Drive lever of a toy's hand controller: forward, stop, reverse. 50,000 a year. Datum: pivot axis, controller's underside; mm.

- Pivot post: 5.7 across at height 18.4, widening to 6.0 at 5.5.
- Circuit board: top at 6.5. On each side it has 2 mm holes, 6.6 from the axis, at stop and 25 degrees either way. Balls of 3 mm must click into them, each on a spring 2.9 across and 9 long, pressed to 6 when fitted.
- Two contact strips, 4 wide with a 1.7 hole, ride under the lever 6.2 from the axis, at right angles to the balls. Their upper faces lie at 11.4.
- Housing: a round turret, 22.5 inside and 25.5 outside, open on top until a cap 28 across closes it at 18.4. A window with its sill at 13.6 stops a 5 mm wide arm at 35 degrees each way.
- A child may push the arm's end sideways with 30 N against the stop.

The arm takes the abuse. It reaches 21.5 mm from the axis, so 7.5 mm shows beyond the cap for a finger. Against the stop, 30 N at the tip acts 8.75 mm outside the turret. On a section 5 mm wide and 3.4 mm high that is about 20 MPa. ABS carries this and is tough, so I mould the lever in ABS.

A 21.5 mm disc fills the turret just above the window's sill and hides the inside. Its hub turns on the post with 0.2 mm of play and ends 0.3 mm above the board.

Under the disc hang two tubes, 6.6 mm out on either side. They hold springs and balls, and one on each side keeps the push on the pivot balanced.

Across them runs a 2.6 mm rib that carries the contact strips. Each strip goes over a 1.6 mm peg, which is staked hot, and a small nib beside it stops it from turning.

CAD program (CadQuery, mm):

```python
"""Lever. In the controller's heights, with its arm along +x. It carries a wiper fore and aft, and a detent's tube on each side."""

import math
import cadquery as cq

SIDES = (1, -1)  # left, right
DRAFT = 1  # degrees, on moulded walls
RIB_DRAFT, PILOT_DRAFT = 0.6, 0.75
PLAY = 0.2  # of a moulded running fit
END_PLAY = 0.3
CASE_HIGH = 13
CASE_WALL = 1.5
CEILING = CASE_HIGH - CASE_WALL
TURRET_TOP = 18.4
LEVER_DISC = 21.5
LEVER_Z = 14
LEVER_REACH = 21.5
LEVER_WIDTH = 5
LEVER_THICK = 3.4
BOARD_Z = 5.5
BOARD_T = 1
BOARD_TOP = BOARD_Z + BOARD_T
PIVOT_D = 6
PIVOT_SEAT = 8
SLIDER_STEM = (9, 2)
WIPER_T = 0.15
WIPER_PEG = 1.6
WIPER_WIDTH = 4
WIPER_X = 6.2
WIPER_Z = CEILING - 0.1
BALL_D, BALL_BORE, BALL_TUBE, DETENT_R, DETENT_HOLE = 3, 3.15, 5.2, 6.6, 2
DETENT_D = 2.9
DETENT_WIRE = 0.35
DETENT_FITTED = 6
BALL_PERCH = math.sqrt((BALL_D / 2) ** 2 - (DETENT_D / 2 - DETENT_WIRE) ** 2)  # from the spring's end to the ball's centre
LEVER_BALL_Z = BOARD_TOP + math.sqrt(BALL_D ** 2 - DETENT_HOLE ** 2) / 2


def tan(degrees):
    return math.tan(math.radians(degrees))


def turned(*corners):
    """A body of revolution about Z through (radius, z) corners."""
    return cq.Workplane("XZ").polyline(corners).close().revolve(360, (0, 0, 0), (0, 1, 0))


def post(d, tip, root, at=(0, 0), draft=RIB_DRAFT):
    """A round boss or core pin along Z: d across at its tip, growing by its draft toward its root."""
    body = turned((0, tip), (d / 2, tip), (d / 2 + abs(root - tip) * tan(draft), root), (0, root))
    return body.translate((*at, 0))


def rib(length, thick, tip, root, at=(0, 0), draft=RIB_DRAFT):
    """A moulded rib along X, length by thick at its tip, growing by its draft toward its root."""
    grown = 2 * abs(root - tip) * tan(draft)
    return (
        cq.Workplane("XY", origin=(*at, tip))
        .rect(length, thick)
        .workplane(offset=root - tip)
        .rect(length + grown, thick + grown)
        .loft(ruled=True)
    )


def staked_end(d, face, way, staked):
    """The end of a plastic peg beyond the sheet at `face`: its head as staked, or the same volume of plain peg."""
    head, high = 1.6 * d, 0.3 * d
    return post(head, face + way * high, face, draft=0) if staked else post(d, face + way * high * (head / d) ** 2, face, draft=0)


def wiper_peg(staked):
    """The peg under a face at z = 0 on which a wiper is staked, and the nib beside it that keeps the wiper from turning."""
    nib = rib(0.9, SLIDER_STEM[1] - 0.1, -0.6, 0, ((WIPER_WIDTH + 1) / 2, 0))
    return post(WIPER_PEG, -WIPER_T, 0, draft=0).union(staked_end(WIPER_PEG, -WIPER_T, -1, staked)).union(nib)


staked = True  # the pegs as they are after staking; for the mould set False, which gives plain pegs 1.4 long that pass the strips' holes

foot, tubes = BOARD_TOP + END_PLAY, [(0, side * DETENT_R) for side in SIDES]

arm_length = LEVER_REACH - LEVER_DISC / 2 + 2
arm = (
    cq.Workplane("XY", origin=(LEVER_REACH - arm_length / 2, 0, LEVER_Z))
    .placeSketch(cq.Sketch().rect(arm_length, LEVER_WIDTH).vertices(">X").fillet(1.8))
    .extrude(LEVER_THICK, taper=DRAFT)
    .faces(">Z")
    .edges("not <X")
    .fillet(1.3)
)

lever = (
    post(LEVER_DISC, LEVER_Z + 1.8, LEVER_Z)
    .union(post(PIVOT_SEAT, foot, LEVER_Z))
    .union(post(PIVOT_SEAT + 0.5, TURRET_TOP - 0.1, LEVER_Z + 1.8))
    .union(arm)
    .union(rib(2 * WIPER_X + WIPER_WIDTH + 2.2, 2.6, WIPER_Z, LEVER_Z))
)

peg = wiper_peg(staked).translate((WIPER_X, 0, WIPER_Z))
lever = lever.union(peg).union(peg.rotate((0, 0, 0), (0, 0, 1), 180))

lever = lever.union(rib(BALL_TUBE - 1, 2 * DETENT_R, foot, LEVER_Z))
for at in tubes:
    lever = lever.union(post(BALL_TUBE, foot, LEVER_Z, at))
for at in tubes:
    lever = lever.cut(post(BALL_BORE - 0.1, LEVER_BALL_Z + BALL_PERCH + DETENT_FITTED, foot, at))
lever = lever.cut(post(PIVOT_D - 0.3 + PLAY, TURRET_TOP, BOARD_TOP, draft=PILOT_DRAFT))

result = lever
```
